The tilting camera drum of a drone needs a hollow journal at its free end, 60 a year. Measure along the tilt axis from the inner face of the drum's lid, outward positive. The lid is 1.5 mm thick with an 8.3 mm bore, and the journal is fitted from inside.

A ball bearing with an 8 mm bore, 5 mm wide, sits from 3.5 to 8.5 mm. A slip ring capsule, 5.9 mm across and 10 mm long, is held in the journal's hollow, reaching from -1 to 9 mm, and turns with it. The bearing carries about 2 N in a 4 g pull-up. It turns slowly, through 110° at most.

Bearing and slip ring leave little room between them: 8 mm outside and 5.9 mm inside. A 6 mm bore takes the capsule, and the wall is then 1 mm. Metal suits that better than a printed journal, so I turn it from 6061-T6. The 2 N load hardly stresses it.

The journal is 7.99 mm in diameter, so it slides into the bearing and can be bonded there. It ends level with the bearing's outer face, 8.5 mm from the lid's inner face, with a 0.3 mm chamfer to lead it in.

A flange, 12 mm across and 1 mm thick, bears on the lid's inner face. It sets the journal square and can't pull through the 8.3 mm hole. Journal, flange face and bore are turned in one chucking, which keeps them true to each other.

CAD program (build123d, mm):

```python
"""Trunnion. z runs outward from the flange's inner end; the lid's inner face lies at z = 1."""

from build123d import *

TRUNNION_D = 7.99
TRUNNION_FLANGE = (12, 1)
TRUNNION_LENGTH = 9.5
TRUNNION_BORE = 6


def turned(profile):
    """(radius, z) points revolved about z."""
    return Solid.revolve(Face(Wire.make_polygon([(r, 0, z) for r, z in profile])), 360, Axis.Z)


def join(*solids):
    add(solids, clean=False)


r, bore, (flange, thick) = TRUNNION_D / 2, TRUNNION_BORE / 2, TRUNNION_FLANGE
with BuildPart() as part:
    join(turned([(bore, 0), (flange / 2, 0), (flange / 2, thick), (r, thick), (r, TRUNNION_LENGTH - 0.3), (r - 0.3, TRUNNION_LENGTH), (bore, TRUNNION_LENGTH)]))

result = part.part
```
